Behind a fan plate, a bridge carries a 5.7 kg motor with a 1.7 kg wheel on a level shaft at up to 1,350 rpm, and must sway well above that speed's 22.5 Hz; 4,000 a year, for indoor and outdoor air. From the plate's inlet face and the shaft axis, the plate's rear face lies at 1.5 with M5 screws 328 either side, 75 and 215 above and below; the motor's rear face lies at 203 with four M6 threads on a 115 circle, at 45 degrees to the level, and the 480 wheel blows outward between 70 and 160. Posts begin 345 either side and a wall at 217, 80 mm gussets are available for the knees, with 4 mm rivets 30 and 70 along each arm and 9 in from its outer edge, and runners rivet on behind at 140 and 160 either side, 67 below the axis, or above it where the fan is turned over.

Stiffness decides this part, as the motor hangs some 200 behind its plate. It is laser cut and folded from 2 mm galvanised steel, left uncoated.

Back and legs are channels, 170 high over 22 rims. The rims stop short of each knee so that the folds don't collide, and riveted gussets carry the bending across.

Each leg spreads into wings on a 460 long foot. The outer screws then stand 430 apart, and the moment of motor and wheel pulls the upper pair with only about 7.4 x 9.81 x 0.15 / 0.43 = 25 N. I estimate the sway at 32 Hz, against 22.5 Hz of unbalance; this is still to be tested.

The legs' webs stand 620 apart, 70 clear of the wheel. A 110 x 90 window in each, from 65 to 175 behind the inlet face, lets the wheel's air through.

The feet end at 340, 5 before the posts, and hold M5 clinch nuts. Runner holes lie along both rims, so one bridge serves either way up.

The model, in CadQuery:

```python
"""Motor bridge. Back and legs are channels with gussets at the knees, and the long feet take the motor's overhang straight to the posts' outer screws.
On its posts and walls the module sways at about 32 Hz and nods at 37; unbalance drives it at 17.5 Hz indoors and at 22.5 Hz at most outdoors."""

import cadquery as cq

T = 1.5
T_HEAVY = 2
TAB = 22  # depth of the rims
RIVET_PLAY = 0.1
CLEAR = {3: 3.4, 4: 4.5, 5: 5.5, 6: 6.6, 8: 9, 10: 11}
CLINCH_HOLE = {3: 4.2, 4: 5.4, 5: 6.4}
WINDOW_CORNER = 5
STATOR_CIRCLE = 115
MOTOR_BACK = 203
BRIDGE_SPAN, BRIDGE_W, BRIDGE_FOOT, BRIDGE_RELIEF, BRIDGE_WINDOW, Y_BRIDGE_WINDOW = 620, 160, 30, 5, (110, 90), 120
BRIDGE_FOOT_L, WING_TIP, WING_ROOT = 460, 22, 35  # each leg spreads into two wings along its foot
X_RUNNER = 150
RUNNER_HOLES = [(-10, -67), (10, -67)]
GUSSET_LAP = 18
GUSSET_RIVET = 4
GUSSET_RIVETS = [at for reach in (30, 70) for at in ((reach, GUSSET_LAP / 2), (GUSSET_LAP / 2, reach))]
BRIDGE_SCREWS = [(x, z) for x in (-328, 328) for z in (-215, -75, 75, 215)]


def at_y(y):
    """Sketches lie in x and z; a positive extrusion runs toward the inlet."""
    return cq.Workplane("XZ", origin=(0, y, 0))


def pairs(x, levels):
    return [(side * x, z) for side in (-1, 1) for z in levels]


def channel(plane, origin, w, h, t=T_HEAVY):
    """Section of a folded channel: the web's outer face lies on the local x axis, and the flanges run down from it."""
    return (
        cq.Workplane(plane, origin=origin)
        .moveTo(-w / 2, -h)
        .vLine(h - 2 * t)
        .tangentArcPoint((2 * t, 2 * t))
        .hLine(w - 4 * t)
        .tangentArcPoint((2 * t, -2 * t))
        .vLine(2 * t - h)
        .hLine(-t)
        .vLine(h - 2 * t)
        .tangentArcPoint((-t, t))
        .hLine(4 * t - w)
        .tangentArcPoint((-t, -t))
        .vLine(2 * t - h)
        .close()
    )


x, z, back = BRIDGE_SPAN / 2, BRIDGE_W / 2 + BRIDGE_RELIEF, MOTOR_BACK + T_HEAVY
wing = [(WING_TIP, -BRIDGE_FOOT_L / 2), (WING_ROOT, -BRIDGE_W / 2)]
runner_holes = [(runner + off, rim * level) for runner, rim in pairs(X_RUNNER, (-1, 1)) for off, level in RUNNER_HOLES]
gusset_holes = [(side * (x - T_HEAVY - across), MOTOR_BACK - T_HEAVY - down) for side in (-1, 1) for across, down in GUSSET_RIVETS]

arch = channel("XY", (0, back, 0), 2 * (x + T_HEAVY), back - WING_TIP).extrude(BRIDGE_W / 2, both=True)
rims = channel("ZY", (0, back, 0), 2 * z, TAB).extrude(x - BRIDGE_RELIEF, both=True)

leg = channel("ZX", (x + T_HEAVY, WING_ROOT + BRIDGE_RELIEF, 0), 2 * z, TAB).extrude(MOTOR_BACK - TAB - WING_ROOT - BRIDGE_RELIEF)
foot = (
    cq.Workplane("XY")
    .moveTo(x, WING_TIP)
    .lineTo(x, T + 2 * T_HEAVY)
    .tangentArcPoint((2 * T_HEAVY, -2 * T_HEAVY))
    .lineTo(x + BRIDGE_FOOT, T)
    .vLine(T_HEAVY)
    .lineTo(x + 2 * T_HEAVY, T + T_HEAVY)
    .tangentArcPoint((-T_HEAVY, T_HEAVY))
    .lineTo(x + T_HEAVY, WING_TIP)
    .close()
    .extrude(BRIDGE_FOOT_L / 2, both=True)
)
wings = (
    cq.Workplane("YZ", origin=(x, 0, 0))
    .polyline(wing + [(y, -level) for y, level in wing[::-1]])
    .close()
    .extrude(T_HEAVY)
)

bridge = arch.union(rims)
for part in (leg, foot, wings):
    bridge = bridge.union(part).union(part.mirror("YZ"))

# air passes the legs
window = (
    cq.Workplane("YZ")
    .center(Y_BRIDGE_WINDOW, 0)
    .sketch()
    .rect(*BRIDGE_WINDOW)
    .vertices()
    .fillet(WINDOW_CORNER)
    .finalize()
    .extrude(x + T_HEAVY, both=True)
)
bridge = bridge.cut(window)

# along both rims: the outdoor module lies upside down
bridge = bridge.cut(at_y(back).pushPoints(runner_holes).circle((GUSSET_RIVET + RIVET_PLAY) / 2).extrude(T_HEAVY))
bridge = bridge.cut(at_y(back).polarArray(STATOR_CIRCLE / 2, 45, 360, 4).circle(CLEAR[6] / 2).extrude(T_HEAVY))
bridge = bridge.cut(at_y(T).pushPoints(BRIDGE_SCREWS).circle(CLINCH_HOLE[5] / 2).extrude(-T_HEAVY))
bridge = bridge.cut(cq.Workplane("XY").pushPoints(gusset_holes).circle((GUSSET_RIVET + RIVET_PLAY) / 2).extrude(z, both=True))

result = bridge
```
